The front of a transformer's hood is a flat 2 mm steel sheet, 996 wide and 658 high. It stands beside a footpath, where people lean on it or try to push it in. A shelf stiffens it near the bottom and the roof holds its top edge, but the middle is free. We want one stiffener across the inside, centred 447 above the pad.

It goes on the sheet's inner face before the hood's roof and sides, which are one bent piece, slide on from behind. The inner faces of those sides end up 498 either side of the middle. One person lifts the hood, so keep the weight down. The space is damp but out of direct rain. Plan for 1,000 a year.

Stiffness for little weight points to a hat section rather than a thicker front. It is 2 mm S235, laser cut and bent four times, with a 26 wide crown standing 18 off the sheet.

Welded on, the crown and the sheet behind it work as two flanges 18 apart: 52 × 100/152 × 18² = 11,000 mm⁴. The same 50 mm of bare sheet has 50 × 2³/12 = 33 mm⁴.

Two brims bring the width to 50 and lie flat on the front, so the stiffener can be stitch welded along both edges.

It is 990 long. That leaves 3 at each end, so the hood's sides slide past it during assembly.

CAD program (OpenSCAD, mm):

```openscad
// Hood stiffener. The origin lies on the front's inner face, midway across and 447 above the pad; y points into the hood, z up.

$fn = 96;

TANK_W = 1000;
SHEET = 2;  // thickness of stiffener and hood
HOOD_IN_W = TANK_W - 2 * SHEET;
HOOD_RIB_H = 18;
HOOD_RIB_CROWN = 26;
HOOD_RIB_W = 50;

half = SHEET / 2;
crown = HOOD_RIB_H - SHEET / 2;
leg = (HOOD_RIB_CROWN - SHEET) / 2;
brim = HOOD_RIB_W / 2;

bend = SHEET + SHEET / 2;  // middle line, for an inside radius of SHEET

// Bends along the middle line: centre, start angle, end angle
bends = [
    [[half + bend, -leg - bend], 180, 90],
    [[crown - bend, -leg + bend], -90, 0],
    [[crown - bend, leg - bend], 0, 90],
    [[half + bend, leg + bend], 270, 180]
];

function arc(c, r, from, to, n = $fn / 4) =
    [for (i = [0:n]) let (a = from + (to - from) * i / n) c + r * [cos(a), sin(a)]];

// One face of the strip, from brim to brim: side 1 is left of the middle line, -1 right
function face(side) = [
    [half - side * SHEET / 2, -brim],
    for (b = bends)
        each arc(b[0], bend - sign(b[2] - b[1]) * side * SHEET / 2, b[1], b[2]),
    [half - side * SHEET / 2, brim]
];

function reversed(points) = [for (i = [len(points) - 1:-1:0]) points[i]];

module bent_section() {
    polygon(concat(face(-1), reversed(face(1))));
}

module hat() {
    rotate([90, 0, 90])
        linear_extrude(height = HOOD_IN_W - 6, center = true)
            bent_section();
}

hat();
```
